- Grips and unlocks the door of a 300 mm wafer pod (SEMI E62), draws it back 50 mm and sinks 370 with it.
- Datum: middle of the front face, seen from the pod.
- Size against the pod: 365 wide, 307 high, in an opening of 378 × 320.
- Two latch keys at 129 left and right, hubs 13.5 across. Their actuators' faces lie 15 behind the front; each has a 48 square flange, two M3 on a 52 circle, and a body 42 across and 29 deep.
- Two suction cups, 26 across and 5.2 deep, their lips 1.2 proud of the front, at 70 right, 105 up and 70 left, 105 down. Each is held by a hollow M5 pin that takes a vacuum tube behind.
- A lifting arm, 80 wide, is bolted on behind, from 55 below the middle downward, over a 1.5 mm sheet cover.
- Loads: 80 N closing, 1.45 N m a key, 37 N a cup.
- Cleanroom; 50 a year.

The front must be flat and closed toward the pod, while actuators and tubes need room behind it. The door is therefore one 6061 plate, pocketed from the back. Milling suits 50 a year and puts keys and cups in true position.

It is 45 mm thick: 15 to the actuators' faces, 29 for their bodies and 1 to spare under the cover. A solid plate would weigh 13.6 kg (365 × 307 × 45 mm at 2.7 g/cm³). The pockets bring that to about 6.6 kg, which the lift must raise each time.

Most of the front wall is 12 mm. Under the cups' seats, 4 mm deep, that leaves 8 mm of M5 thread for the pins. Round each key a land of 72 × 56 mm stays 15 thick and seats the actuator's flange. A middle pocket joins the two sides for the tubes.

Below that pocket the plate is left solid across 84 mm. Three M5 threads there take the arm, and on three points the door can be set square to the pod.

The part in build123d (millimetres):

```python
"""Port door. Port door to SEMI E62; three joined pockets in its back hold the key actuators and the vacuum lines."""

import itertools
import math
from typing import NamedTuple
from build123d import *

X, Y, Z = Vector(1, 0, 0), Vector(0, 1, 0), Vector(0, 0, 1)
CUT = Mode.SUBTRACT
SKIN = 1.5  # stainless panels
FLAT = 0.5  # depth of a flat for a set screw
PITCH = {2.5: 0.45, 3: 0.5, 4: 0.7, 5: 0.8, 6: 1, 8: 1.25, 10: 1.5}
SCREW_NAMES = {"ISO4762": "Cap screw", "ISO7380": "Button screw", "ISO10642": "Countersunk screw", "ISO4026": "Set screw", "shoulder": "Shoulder screw"}
FORMING = {"TAPPING": "Tapping pan screw", "WOOD": "Tapping countersunk screw"}  # screws that form their thread in plastics
VANE_SIZES = {10: (29, 34, 17, 4, 37, 0.25), 20: (42, 48, 29, 6, 52, 1.45)}
DOOR_SIZE = (365, 307)
DOOR_THICK = 45
DOOR_WALL = 12
KEY_X, DOOR_PINS = 129, [(70, 105), (-70, -105)]
KEY_SEAT = 15
KEY_HUB = 13.5
CUP_SEAT = (28, 4)


def pm(half, middle=0):
    """The two places that lie half to each side of the middle."""
    return (middle - half, middle + half)


def grid(*axes):
    return list(itertools.product(*[a if isinstance(a, (tuple, list)) else [a] for a in axes]))


def polar(radius, angle, *z):
    return (radius * math.cos(math.radians(angle)), radius * math.sin(math.radians(angle)), *z)


def circle_of(count, across, z, start=45):
    return [polar(across / 2, start + 360 * k / count, z) for k in range(count)]


def seat(origin, z_dir, x_dir=None):
    return Plane(origin=origin, x_dir=x_dir, z_dir=z_dir).location


def turn_by(place, way):
    """A direction of a module, as it lies in the product."""
    return (place * Pos(way)).position - place.position


def rect(us, vs, r=0):
    return [(us[0], vs[0], r), (us[1], vs[0], r), (us[1], vs[1], r), (us[0], vs[1], r)]


def outline(corners):
    """A face from corners (u, v) or (u, v, radius)."""
    spots, runs = [Vector(c[0], c[1]) for c in corners], []
    for k, corner in enumerate(corners):
        p, r = spots[k], corner[2] if len(corner) > 2 else 0
        a, b = (spots[k - 1] - p).normalized(), (spots[(k + 1) % len(spots)] - p).normalized()
        half = math.radians(a.get_angle(b)) / 2
        runs.append([p + a * (r / math.tan(half)), p + (a + b).normalized() * (r / math.sin(half) - r), p + b * (r / math.tan(half))] if r else [p])
    edges = []
    for run, following in zip(runs, runs[1:] + runs[:1]):
        if len(run) == 3:
            edges.append(Edge.make_three_point_arc(*run))
        if (run[-1] - following[0]).length > 1e-6:
            edges.append(Edge.make_line(run[-1], following[0]))
    return Face(Wire(edges))


def prism(axis, sketch, span, mode=Mode.ADD):
    """Extrudes a sketch, an outline or several outlines along an axis. They lie in (y, z) for X, (x, z) for Y and (x, y) for Z."""
    if isinstance(sketch, list):
        faces = [outline(corners) for corners in (sketch if isinstance(sketch[0], list) else [sketch])]
    else:
        faces = sketch.faces()
    place = Pos(axis * min(span)) * (Plane.YZ if axis == X else Plane.XZ if axis == Y else Plane.XY).location
    extrude([place * face for face in faces], amount=abs(span[1] - span[0]), dir=axis, mode=mode)


def block(xs, ys, zs, mode=Mode.ADD):
    prism(Z, rect(xs, ys), zs, mode)


def rods(d, points, way, length, mode=Mode.ADD):
    add([Solid.make_cylinder(d / 2, length, Plane(origin=p, z_dir=way)) for p in points], mode=mode)


def drill(d, points, way, depth):
    rods(d, points, way, depth, CUT)


class Screws(NamedTuple):
    """Screws of one size. Each spot is a point on the face of the tapped piece, and the way in which the shank points."""

    standard: str
    d: int
    length: int
    grip: float  # from that face back to the head's seat
    sunk: float  # depth of the counterbore
    spots: list

    @property
    def name(self):
        if self.standard in FORMING:
            return f"{FORMING[self.standard]} {self.d}x{self.length}"
        return f"{SCREW_NAMES[self.standard]} M{self.d}x{self.length}"

    @property
    def depth(self):
        return self.length - self.grip + 3 * PITCH[self.d]

    def at(self, *places):
        return self._replace(spots=[((place * Pos(p)).position, turn_by(place, way)) for place in places for p, way in self.spots])

    def mirrored(self, axis):
        """These screws and their mirror image across the plane square to the axis."""
        return self._replace(spots=self.spots + [tuple(v - axis * (2 * v.dot(axis)) for v in spot) for spot in self.spots])


def cap(d, length, grip, way, points, sunk=0, standard="ISO4762"):
    return Screws(standard, d, length, grip, sunk, [(Vector(p), Vector(way)) for p in points])


def button(d, length, grip, way, points, sunk=0):
    return cap(d, length, grip, way, points, sunk, "ISO7380")


def tap(*patterns, depth=None):
    """Tapped holes for those of these screws that go into the piece."""
    add([Solid.make_cylinder(s.d / 2, depth or s.depth, Plane(origin=p, z_dir=way)) for s in patterns for p, way in s.spots], mode=CUT)


class Vane(NamedTuple):
    body: float
    flange: float
    depth: float
    shaft: float
    screw_circle: float
    torque: float

    @property
    def screws(self):
        return button(3, 8, 3, Z, circle_of(2, self.screw_circle, 0))

    @property
    def flat(self):
        return self.shaft / 2 - FLAT


KEY_VANE = Vane(*VANE_SIZES[20])
KEYS = [seat((x, KEY_SEAT, 0), -Y, X) for x in pm(KEY_X)]
DOOR_SCREWS = cap(5, 16, 6 + SKIN, -Y, grid(pm(25), DOOR_THICK, -70) + grid(0, DOOR_THICK, -135), sunk=6)  # three points, on which the door is set square to the pod
DOOR_COVER_SCREWS = button(3, 8, SKIN, -Y, grid(pm(165), DOOR_THICK, 138))  # the door's own screws hold its lower half

with BuildPart() as door:
    prism(Y, rect(pm(DOOR_SIZE[0] / 2), pm(DOOR_SIZE[1] / 2), 20), (0, DOOR_THICK))
    prism(Y, [rect(xs, pm(128), 12) for xs in ((-172, -42), (42, 172))], (KEY_SEAT, DOOR_THICK), CUT)
    beside_key = [(42, -128, 12), (172, -128, 12), (172, -28, 12), (100, -28, 5)]
    beside_key += [(x, -z, r) for x, z, r in reversed(beside_key)]
    prism(Y, [[(side * x, z, r) for x, z, r in beside_key] for side in (1, -1)], (DOOR_WALL, KEY_SEAT), CUT)
    block(pm(45), (DOOR_WALL, DOOR_THICK), (-45, 100), CUT)
    drill(KEY_HUB + 0.5, grid(pm(KEY_X), 0, 0), Y, KEY_SEAT)
    drill(CUP_SEAT[0], [(x, 0, z) for x, z in DOOR_PINS], Y, CUP_SEAT[1])
    drill(5, [(x, 0, z) for x, z in DOOR_PINS], Y, DOOR_WALL)
    tap(DOOR_SCREWS, DOOR_COVER_SCREWS, KEY_VANE.screws.at(*KEYS))

result = door.part
```
